Lower shell of a bench fume extractor, with its air outlet at the rear. Mm: x forward, y from the centreline, z above the bench.
- Lid: stands on the rim, z 40.2, with 50 N. Its hinge turns at |y| 80.9 to 93.5, on two pins from |y| 106 to 66, axis x 10, z 41: knurl 6, 10 long, then journal 4.8.
- Cowl: ST2.9 screws from below at x 211, y 0 and ±80. Seam leans 12.5° from x 202.3.
- Deck: ST2.9 at x 52 and 168, y ±88, z 14.
- Circuit board: ST2.9 at x 43/114, y −75/−39, z 13; rear sockets need 13 x 14.4 at y −68, z 21.1 and 14.6 x 16.4 at y −47, z 21.6.
- Blower: rubber mounts for 1.5 panels, z 8, at (160, 63), (87, 60), (164, −17). It blows 20 m³/h rearward at x 76, y −29 to 18, under a roof at z 47.
- Cable grommet: hole 8, x 187, y −57, z 34; smoke lies ahead of it.
- Feet: 16 across, x 27 and 191, y ±78.
- Static-protected bench; 8,000 a year.

So many seats at fixed heights, 8,000 times a year, call for one injection moulding. Static-dissipative ABS suits the bench.

It is an open tub with 3 mm walls and a 3.5 mm rear wall. The core leaves upward and the cavity downward, so the sides are widest at the rim. The lid stands directly on that rim, which keeps the 50 N off the pins.

Each outer ear is 12 mm wide. Solid, it would sink and cool slowly, so it is cored from below into two walls of about 4 mm. A second, inner ear carries the pin's far end.

A 2 mm bulkhead keeps smoke out, with half the grommet's hole in its top edge. Walls of 1.7 mm close a duct round the blower's outlet. It ends in 14 slots, together about 1,450 mm², where 20 m³/h leaves at 3.8 m/s. Slides form the slots, socket windows and hinge bores.

The part in CadQuery (millimetres):

```python
"""Base."""

import cadquery as cq
from math import acos, cos, degrees, radians, sin, tan

HALF = 106
UNDER = 1.5
RIM = 40.2
LID_EDGE = 41
REAR, BILGE = 14.5, 5
WALL, REAR_WALL, RIB, GAP, DRAFT = 3, 3.5, 1.7, 0.3, 1
SLOPE = tan(radians(DRAFT))
LEAN = 12.5  # of the seam with the cowl
BASE_SEAM = 202.3
CREASE = 237.8
RECESS_X, RECESS_LONG, RECESS_TOP = 101.5, 132, 12
RECESS_DEEP = 1.5
RECESS_ANGLE = 66
HINGE = (10, LID_EDGE)
EAR_R, EAR_EDGE, GUSSET_Z, KNUCKLE_Z, PIN_D, BORE_CHAMFER = 10, 0.8, 22.7, 61, 6, 0.5
EAR_Y = 94
HUB_R = 7.2
CHEEK = 4.2
END_PLAY = 0.5
KNUCKLE_END = EAR_Y - END_PLAY
INNER_CHEEK = KNUCKLE_END - 3 * CHEEK
FORK_Y = INNER_CHEEK - END_PLAY - CHEEK / 2  # an inner ear carries the pin's tip
KNURL_L = 10
JOURNAL_D = 4.8
JOURNAL_PLAY = 0.2
PILOT = 2.3
BOSS_D = 6.2
FLOOR = UNDER + WALL
FOOT_D, FOOT_H, FEET = 16, 2.5, [(x, y) for x in (27, 191) for y in (-78, 78)]
SPRUE_AT, SPRUE_D, DIMPLE_D, DIMPLE = (104, 0), 5, 14, 1
TONGUE_X, TONGUE_Z, TONGUE_T = 216, 32, 1.5
COWL_RISE, COWL_BOSS, COWL_SCREWS = 0.5, 16.5, [(211, y) for y in (-80, 0, 80)]
GROMMET_HOLE = 8
GROMMET_D = 12
PANEL_T = 1.5
BLOWER_AT = (122, 25, 10)
BLOWER_H = 33
LUG_HOLE = 4.5
MOUNT_D = 8
MOUNT_COLLAR = 2
BLOWER_LUGS = [(r * cos(radians(a)), r * sin(radians(a))) for a, r in ((45, 54), (135, 50), (-45, 59))]
DUCT_Y, DUCT_W, DUCT_X, DUCT_INLET = 21, 102, (21.5, 75.5), 49
EXHAUST_Z, EXHAUST_H, EXHAUST_W, EXHAUST_PITCH, EXHAUST_N = 20, 22, 5, 7, 14
DECK_X, DECK_Z, DECK_PARTING, DECK_WALL = (REAR + REAR_WALL + 0.4, 188), (34, 75), 47, 2.5
DECK_SCREWS, DECK_SEAT = [(x, y) for x in (52, 168) for y in (-88, 88)], 14
FITTED_T = 4.05
WELL_Z = BLOWER_AT[2] + BLOWER_H + FITTED_T
BULKHEAD_T, CABLE_Y = 2, -57
BULKHEAD_X = DECK_X[1] - (DECK_PARTING - DECK_Z[0]) * SLOPE - BULKHEAD_T / 2
CABLE_AT = (BULKHEAD_X + (BULKHEAD_T - PANEL_T) / 2, CABLE_Y, DECK_Z[0])
PCB_T = 1.6
MAIN_AT = (69, -57, 13)
MAIN_HOLES = [(x, y) for x in (-26, 45) for y in (-18, 18)]
JACK_Y = -11
JACK_Z = 6.5
PORT_Y = 10
PORT_Z = 7
FAR = 300


def seam(station, z):
    """(x, z) on a leaning seam."""
    return station + z * tan(radians(LEAN)), z


def rear(z, inset=0):
    """(x, z) on the drafted rear wall."""
    return REAR + inset + abs(z - RIM) * SLOPE, z


def side(z, inset=0):
    """(y, z) on the drafted side wall."""
    return HALF - inset - abs(z - RIM) * SLOPE, z


def on_ear(angle, r=EAR_R):
    return HINGE[0] + r * cos(radians(angle)), HINGE[1] + r * sin(radians(angle))


def cowl_under(x):
    return UNDER + COWL_RISE * (x - BASE_SEAM) / (CREASE - BASE_SEAM)


def placed(at, places):
    """Places given from a component's own origin."""
    return [(at[0] + x, at[1] + y) for x, y in places]


def both_sides(shape):
    return shape.mirror("XZ", union=True)


def across(points):
    """A side outline (x, z), drawn out across the product."""
    return cq.Workplane("XZ", origin=(0, FAR, 0)).polyline(points).close().extrude(2 * FAR)


def along(points):
    """An end outline (y, z), drawn out along the product."""
    return cq.Workplane("YZ", origin=(-10, 0, 0)).polyline(points).close().extrude(FAR + 10)


def pad(at, w, h, r, depth, draft=DRAFT, plane="XY"):
    """A rounded block that is w x h on the plane and narrows away from it."""

    def section(d):
        sketch = cq.Sketch().rect(w - 2 * d, h - 2 * d)
        return sketch.vertices().fillet(r - d) if r else sketch

    end = section(abs(depth) * tan(radians(draft))).moved(cq.Location((0, 0, depth)))
    return cq.Workplane(plane, origin=at).placeSketch(section(0), end).loft(ruled=True)


def pegs(places, d, tip, root, draft=DRAFT / 2, plane="XY", origin=(0, 0, 0)):
    """Drafted bosses or cored holes, d across at the tip."""
    long = abs(tip - root)
    cone = cq.Solid.makeCone(
        d / 2 + long * tan(radians(draft)), d / 2, long, cq.Vector(0, 0, root), cq.Vector(0, 0, tip - root)
    )
    return cq.Workplane(plane, origin=origin).pushPoints(places).eachpoint(lambda at: cone.moved(at), True)


def trough(inset, narrow=0):
    z0, z1 = UNDER + inset, KNUCKLE_Z
    y0, y1 = [HALF - inset - narrow + (z - RIM) * SLOPE for z in (z0, z1)]
    end = (
        cq.Sketch()
        .polygon([(-y0, z0), (y0, z0), (y1, z1), (-y1, z1), (-y0, z0)])
        .vertices()
        .fillet(max(BILGE - inset, 1))
    )
    return cq.Workplane("YZ", origin=(-10, 0, 0)).placeSketch(end).extrude(FAR)


def recess_outline(inset, grow=0):
    """The grip recess from the side, its flanks and top moved out by grow."""
    half = (RECESS_LONG + inset) / 2 + grow / sin(radians(RECESS_ANGLE))
    top = RECESS_TOP + inset / 2 + grow
    half_top = half - top / tan(radians(RECESS_ANGLE))
    points = [
        (RECESS_X - half, 0),
        (RECESS_X + half, 0),
        (RECESS_X + half_top, top),
        (RECESS_X - half_top, top),
        (RECESS_X - half, 0),
    ]
    return cq.Sketch().polygon(points).vertices(">Y").fillet(5 + inset / 2 + grow)


def tub(inset):
    """The base's form, or the room in it, with the grip recess in each side."""
    x = rear(0, inset * REAR_WALL / WALL)[0]
    form = trough(inset).intersect(across([(x, 0), (FAR, 0), (FAR, FAR), (x - FAR * SLOPE, FAR)]))
    deep = 2 * RECESS_DEEP
    bevelled = (
        cq.Workplane("XZ", origin=(0, -side(RECESS_TOP, inset + RECESS_DEEP)[0], 0))
        .placeSketch(recess_outline(inset), recess_outline(inset, deep).moved(cq.Location((0, 0, deep))))
        .loft(ruled=True)
    )
    recess = (
        cq.Workplane("XZ")
        .placeSketch(recess_outline(inset))
        .extrude(FAR)
        .union(bevelled)
        .cut(trough(inset, RECESS_DEEP))
    )
    return form.cut(both_sides(recess))


def ear_form():
    """An ear about the hinge with its gusset, drawn out across the product."""
    to_wall = (REAR + 1 - (HINGE[1] - RIM) * SLOPE - HINGE[0]) * cos(radians(DRAFT))
    meets_wall = DRAFT - degrees(acos(to_wall / EAR_R))
    return (
        cq.Workplane("XZ", origin=(0, FAR, 0))
        .moveTo(*on_ear(227))
        .lineTo(*rear(GUSSET_Z - 0.9, 1))
        .lineTo(*on_ear(meets_wall))
        .threePointArc(on_ear(90), on_ear(227))
        .close()
        .extrude(2 * FAR)
    )


def ear_slot():
    """Cores an ear out from below."""
    r, front = EAR_R - DECK_WALL, rear(0, WALL)[0]
    y0, y1 = EAR_Y + CHEEK, HALF - WALL - 0.7
    return (
        cq.Workplane("XZ", origin=(0, FAR, 0))
        .moveTo(HINGE[0] - r - 1, 0)
        .lineTo(front, 0)
        .lineTo(*on_ear(0, r))
        .threePointArc(on_ear(90, r), on_ear(180, r))
        .close()
        .extrude(2 * FAR)
        .intersect(along([(y0 - 0.5, 0), (y1 + 0.25, 0), (y1 - 0.25, 50), (y0, 50)]))
    )


def hub_notch():
    """Room in the rear wall for the lid's cheeks."""
    y0, y1 = INNER_CHEEK - END_PLAY + 0.05, EAR_Y - 0.15
    return (
        cq.Workplane("XZ", origin=(0, FAR, 0))
        .moveTo(*HINGE)
        .circle(HUB_R + 0.4)
        .extrude(2 * FAR)
        .intersect(along([(y0 + 0.15, 30), (y1 - 0.15, 30), (y1, 42), (y0, 42)]))
    )


def tongue_outline():
    """The tongue lies on the cowl's floor and closes the seam."""
    x0 = seam(BASE_SEAM - 1, FLOOR)[0]
    return [
        (x0, cowl_under(x0) + WALL),
        (TONGUE_X, cowl_under(TONGUE_X) + WALL),
        (TONGUE_X + 1, TONGUE_Z),
        seam(BASE_SEAM - 1, TONGUE_Z),
    ]


def base_outline():
    x, z = seam(BASE_SEAM - GAP, FLOOR)
    return [(0, 0), (x, 0), (x, z), seam(BASE_SEAM - GAP, RIM), (0, RIM)]


def rear_openings():
    """Exhaust slots, power inlet and data port."""
    x, deep, board = REAR - 1, REAR_WALL + 1.7, MAIN_AT[2] + PCB_T
    openings = cq.Workplane()
    for i in range(EXHAUST_N):
        y = DUCT_Y + (i - (EXHAUST_N - 1) / 2) * EXHAUST_PITCH
        openings.add(pad((x, y, EXHAUST_Z), EXHAUST_W, EXHAUST_H, 1.5, deep, plane="YZ"))
    openings.add(pad((x, MAIN_AT[1] + JACK_Y, board + JACK_Z), 13, 14.4, 2, deep, plane="YZ"))
    openings.add(pad((x, MAIN_AT[1] + PORT_Y, board + PORT_Z), 14.6, 16.4, 1, deep, plane="YZ"))
    return openings


def grommet_seat():
    """A hole in a thinned panel, half in the bulkhead and half in the deck."""
    hole = pegs([(0, 0)], GROMMET_HOLE, -2, 2, plane="YZ", origin=CABLE_AT)
    return hole.union(pegs([(0, 0)], GROMMET_D + 2, -PANEL_T / 2, -3, plane="YZ", origin=CABLE_AT))


def pin_bore():
    """A lead-in, the knurl's seat, a shoulder that stops the pin flush, and the journal's bore."""
    seat, r, end = PIN_D / 2, (JOURNAL_D + JOURNAL_PLAY) / 2, FORK_Y - CHEEK
    mouth = seat + 2 * BORE_CHAMFER
    points = [
        (0, end),
        (r, end),
        (r, HALF - KNURL_L),
        (seat, HALF - KNURL_L),
        (seat, HALF - BORE_CHAMFER),
        (mouth, HALF + BORE_CHAMFER),
        (mouth, FAR),
        (0, FAR),
    ]
    return (
        cq.Workplane("XY", origin=(HINGE[0], 0, HINGE[1]))
        .polyline(points)
        .close()
        .revolve(360, (0, 0, 0), (0, 1, 0))
    )


def duct_walls():
    """Close round the blower's outlet and reach up to the deck."""
    x0, x1, high, end = REAR + 2, DUCT_X[1] + RIB + 1, WELL_Z - GAP - FLOOR, DUCT_W - DUCT_INLET + RIB / 2
    walls = pad((DUCT_X[1] + 1, DUCT_Y + (DUCT_W + RIB - end) / 2, FLOOR), RIB, end, 0, high, DRAFT / 2)
    for way in (-1, 1):
        at = ((x0 + x1) / 2, DUCT_Y + way * (DUCT_W + RIB) / 2, FLOOR)
        walls = walls.union(pad(at, x1 - x0, RIB, 0, high, DRAFT / 2))
    return walls.cut(
        across([(0, DECK_Z[0] - GAP), (DUCT_X[0] - GAP, DECK_Z[0] - GAP), (DUCT_X[0], WELL_Z), (0, WELL_Z)])
    )


def mount_pockets():
    """Room under the floor for the heads of the fan mounts."""
    places, top = placed(BLOWER_AT, BLOWER_LUGS), BLOWER_AT[2] - MOUNT_COLLAR
    heads = pegs(places, MOUNT_D + 1, top - PANEL_T, 0, draft=2 * DRAFT)
    return heads.union(pegs(places, LUG_HOLE, top, top - 2 * PANEL_T))


def make_base():
    ear = ear_form()
    corner = HINGE[0] + EAR_R + 0.1
    board_posts = placed(MAIN_AT, MAIN_HOLES)
    blower_posts = placed(BLOWER_AT, BLOWER_LUGS)
    within = tub(1)
    base = tub(0).cut(tub(WALL)).intersect(across(base_outline()))

    # hinge ears, flush with the sides, each on a cored corner post
    post = pad((corner - 10, EAR_Y + 9.9, RIM), 20, 20, 0, UNDER - RIM, -DRAFT / 2).intersect(within)
    cheek = along([(EAR_Y + 0.3, 20), (EAR_Y, RIM), (EAR_Y + 0.3, 55), (FAR, 55), (FAR, 20)])
    lug = ear.intersect(cheek).intersect(trough(0)).faces(">Y").edges("not >X").fillet(EAR_EDGE)
    base = base.union(both_sides(post)).union(both_sides(lug))

    # inner ears
    for z in (GUSSET_Z - 3, KNUCKLE_Z):
        fork = pad((0, FORK_Y, RIM), 2 * (REAR + REAR_WALL - 0.2), CHEEK, 0, z - RIM, 0.6)
        base = base.union(both_sides(ear.intersect(fork)))
    base = base.cut(both_sides(ear_slot())).cut(both_sides(pin_bore())).cut(both_sides(hub_notch()))

    # tongue and bosses for the cowl
    root = across(
        [
            seam(BASE_SEAM - 3, 0),
            seam(BASE_SEAM - GAP, 0),
            seam(BASE_SEAM - GAP, TONGUE_Z),
            seam(BASE_SEAM - 3, TONGUE_Z),
        ]
    ).intersect(trough(1))
    tongue = across(tongue_outline()).intersect(trough(WALL - 0.1, GAP + 0.2))
    base = base.union(root.union(tongue).cut(trough(WALL + TONGUE_T, GAP)))
    base = base.union(pegs(COWL_SCREWS, BOSS_D, COWL_BOSS, FLOOR + 1))
    below = across([(BASE_SEAM - 1, 0), (FAR, 0), (FAR, FLOOR + 1), (BASE_SEAM - 1, FLOOR + 1)])
    for x, y in COWL_SCREWS:
        web = pad(((BULKHEAD_X + x) / 2, y, FLOOR - 1), x - BULKHEAD_X, RIB, 0, 9)
        base = base.union(web.cut(below))
    base = base.cut(pegs(COWL_SCREWS, PILOT, FLOOR, COWL_BOSS + 1))

    # bulkhead between smoke and clean air, and the exhaust duct's walls
    bulkhead = pad((BULKHEAD_X, 0, DECK_Z[0]), BULKHEAD_T, FAR, 0, UNDER - DECK_Z[0], -DRAFT / 2)
    base = base.union(bulkhead.intersect(within)).cut(grommet_seat()).union(duct_walls())

    # bosses for deck, board and blower
    for places, d, top in ((DECK_SCREWS, 7, DECK_SEAT), (board_posts, BOSS_D, MAIN_AT[2])):
        base = base.union(pegs(places, d, top, FLOOR))
        base = base.cut(pegs(places, PILOT - 0.1, FLOOR - 0.5, top))
    base = base.union(pegs(blower_posts, MOUNT_D + 6, BLOWER_AT[2] - MOUNT_COLLAR, FLOOR, draft=2 * DRAFT))

    # a dimple takes the sprue's stub
    base = base.union(pegs([SPRUE_AT], DIMPLE_D + 2, FLOOR + DIMPLE / 2, FLOOR, draft=60))
    stub = pegs([SPRUE_AT], SPRUE_D, UNDER, FLOOR, draft=5)
    base = base.cut(pegs([SPRUE_AT], DIMPLE_D, UNDER + DIMPLE, 0, draft=30).cut(stub))

    base = base.cut(rear_openings()).cut(mount_pockets())
    return base.cut(pegs(FEET, FOOT_D + 0.4, FOOT_H, 0, draft=10))


result = make_base()
```
